Holds one end of a 24 kg battery in a driving cart. Heights are from the surface the pack stands on.

- The pack is 460 mm long, 146 wide and 212 high, with flat ends. One of these parts stands at each end, and together they stop it sliding endways and lifting.
- Two M6 screws are available at each end, 18 mm beyond the pack's end face and 50 mm apart, in the surface the pack stands on.
- A 3 mm foam pad, 25 × 70 mm, goes between part and pack top and should be squeezed to 2 mm.
- Room: 50 mm beyond the pack's end, 14 mm above its top.
- When a pack is changed, one person takes off the part at one end, from outside.
- 80 a year.

One strip bent to a Z does all three jobs: a foot under the screws, an upright against the pack's end, and a lip over its top. I laser cut it from 3 mm DC01, 80 mm wide, so that it takes the 70 mm pad and both screws. Two bends form it, and it is powder coated.

The upright stands 0.5 mm off the pack, so the pack goes in without force. The pack's flat end bears on it from low down, near the foot, where a push bends it least. The lip's underside is at 214 mm, which leaves the pad its 2 mm, and it reaches about 32 mm over the pack.

The foot ends 29.5 mm beyond the pack. Its two 6.6 mm holes lie 11.5 mm from the edge, so the screw heads clear the bend and a key reaches them from above. The free corners are rounded to 4 mm.

CAD program (CadQuery, mm):

```python
"""Battery strap."""

import cadquery as cq

CLEAR = {2.5: 2.9, 3: 3.4, 4: 4.5, 5: 5.5, 6: 6.6, 8: 9, 10: 11}

BATTERY = (146, 460, 212)
STRAP_BOLTS = (50, 496)
STRAP_T = 3
STRAP_W = 80
STRAP_FOOT = 23
STRAP_LIP = 30
STRAP_CORNER = 4
PACK_PLAY = 0.5
STRAP_END = BATTERY[1] / 2 + PACK_PLAY + 2 * STRAP_T + STRAP_FOOT
PAD_GAP = 2
STRAP_RISE = BATTERY[2] + PAD_GAP - 3 * STRAP_T

# The inner radius of both bends is STRAP_T.
strap = (
    cq.Workplane("XZ")
    .hLine(STRAP_FOOT)
    .tangentArcPoint((2 * STRAP_T, 2 * STRAP_T))
    .vLine(STRAP_RISE)
    .tangentArcPoint((STRAP_T, STRAP_T))
    .hLine(STRAP_LIP)
    .vLine(STRAP_T)
    .hLine(-STRAP_LIP)
    .tangentArcPoint((-2 * STRAP_T, -2 * STRAP_T))
    .vLine(-STRAP_RISE)
    .tangentArcPoint((-STRAP_T, -STRAP_T))
    .hLine(-STRAP_FOOT)
    .close()
    .extrude(STRAP_W / 2, both=True)
    .edges("|Z")
    .edges("<X or >X")
    .fillet(STRAP_CORNER)
)

bolt_holes = (
    cq.Workplane("XY")
    .pushPoints([(STRAP_END - STRAP_BOLTS[1] / 2, side * STRAP_BOLTS[0] / 2) for side in (-1, 1)])
    .circle(CLEAR[6] / 2)
    .extrude(STRAP_T)
)

result = strap.cut(bolt_holes)
```
